This part closes the top of a mains-powered bench instrument, must come off for service with few screws, and has to be earthed through its fixing. From the housing's centre line, its top plane and the rear face of the front bezel, two edge strips offer slots 1.7 mm wide, from 0.9 to 2.6 mm below the top plane, whose lips begin at x = ±70 mm and whose floors are at x = ±73 mm; the strips end 257.5 mm back. The rear panel's outer face is 259 mm back and has M3 nuts at x = ±45 mm, 11 mm below the top plane, and screw heads 5.5 mm across at x = ±75 mm, while a motor reaches up to 8 mm below that plane; the yearly need is 1,500, for indoor use with wiping in 70% ethanol.

The slots already hold both long edges, so a flat sheet with one bent flange is enough. It slides in from the rear, and two screws keep it there.

It is laser-cut from 1.2 mm steel, bent once and powder-coated. With 0.07 mm of paint on each face it is 1.34 mm thick and runs freely in the 1.7 mm slots. Steel also gives the earth path: serrated washers under the two screws bite through the paint and connect the cover to the rear panel.

The sheet is 145.4 mm wide, 0.3 mm short of each slot's floor before paint, and sits 2.7 mm inside the lips. Its front edge stops 0.6 mm behind the bezel. Its underside is 5.8 mm above the motor.

The rear flange hangs 16 mm down over the outside of the rear panel and covers the joint. It is 140 mm wide, so it passes between the screw heads at ±75 mm with about 2 mm on each side. Its 3.6 mm holes lie nearly 6 mm from the bend, which therefore does not distort them.

CAD program (CadQuery, mm):

```python
"""Top cover.

x = 0 is the housing's centre line and y = 0 the bezel's rear face, with +Y to the rear.
z counts up from the bench; the housing's top plane is at z = 362.
"""

import math

import cadquery as cq

HALF = 85.5
DEPTH = 259
CORNER = 12
COVER_T = 1.2
COVER_Z = 361
PORT_X = 75
TOP_SCREWS = [(x, 351) for x in (45, -45)]


def flange(corner, width, height, t, r=None):
    """A square bend and its leg; corner is the middle of the outside corner line."""
    r = r or t
    _, y, z = corner
    yc, zc = y - r - t, z - r - t
    k = math.sqrt(0.5)
    return (
        cq.Workplane("YZ")
        .moveTo(yc, z)
        .threePointArc((yc + k * (r + t), zc + k * (r + t)), (y, zc))
        .lineTo(y, z - height)
        .lineTo(y - t, z - height)
        .lineTo(y - t, zc)
        .threePointArc((yc + k * r, zc + k * r), (yc, z - t))
        .close()
        .extrude(width / 2, both=True)
    )


t, half = COVER_T, HALF - CORNER - 0.8
cover = (
    cq.Workplane("XY", origin=(0, 0.6, COVER_Z - t))
    .box(2 * half, DEPTH - t - 0.6, t, centered=(True, False, False))
    .union(flange((0, DEPTH + t, COVER_Z), 2 * PORT_X - 10, 16, t))
)
screw_holes = (
    cq.Workplane("XZ", origin=(0, DEPTH + t, 0))
    .pushPoints(TOP_SCREWS)
    .circle(3.6 / 2)
    .extrude(t)
)

result = cover.cut(screw_holes)
```
